Inside a linear actuator, a ball screw pushes a piston with 5000 N and tries to turn it with 8 N m. This part stops the turning while the piston slides. Lengths are from the housing's rear face, heights from the bore's axis.

- Housing: 66 mm bore, with a groove 12.1 mm wide along its bottom. The groove's floor is 35 mm below the axis, in a wall 7.5 mm thick.
- Three 5.5 mm holes pass through that wall at 42, 132 and 222 mm. They can be reached from outside only.
- Piston: bronze, 70 mm long, with a slot 12.08 mm wide whose top is 24 mm below the axis. In use it covers 34 to 247 mm.
- Other parts fill the bore before 12 mm and after 247 mm.
- Greased, at up to 341 mm/s.
- 300 a year.

A bronze piston rubs along this key all its life, so the key should be the harder partner and stay straight. Pre-hardened 42CrMo4 bar can be milled to size with no heat treatment afterwards, then blackened.

The section is 12 × 9 mm. From the groove's floor it reaches to 26 mm below the axis, 2 mm short of the slot's top. About 6.4 mm of its side bears on the piston. At a mean radius of 29.2 mm, 8 N m becomes 270 N, or 0.6 MPa over the piston's length.

The key runs from 23 to 241 mm, 218 mm in all. Fully forward, the piston overhangs it by 6 mm and still has 64 mm engaged. Three M5 threads go right through the key, so that screws can draw it down from outside.

CAD program (OpenSCAD, mm):

```openscad
// Guide key. x = 0 is its rear end, 23 mm from the housing's rear face; z = 0 is its underside, on the groove's floor 35 mm below the bore's axis.

$fn = 96;

KEY_L = 218;
KEY_W = 12;
KEY_H = 9;
KEY_R = 2;  // corner radius
KEY_SCREWS = [for (k = [0:2]) 19 + 90 * k];
SCREW_D = 5;  // M5, tapped through
eps = 0.01;

module oblong(x0, x1, y0, y1, r = 0) {
    offset(r = r)
        offset(delta = -r)
            translate([x0, y0])
                square([x1 - x0, y1 - y0]);
}

difference() {
    linear_extrude(height = KEY_H)
        oblong(0, KEY_L, -KEY_W / 2, KEY_W / 2, KEY_R);

    for (x = KEY_SCREWS)
        translate([x, 0, -eps])
            cylinder(d = SCREW_D, h = KEY_H + 2 * eps);
}
```
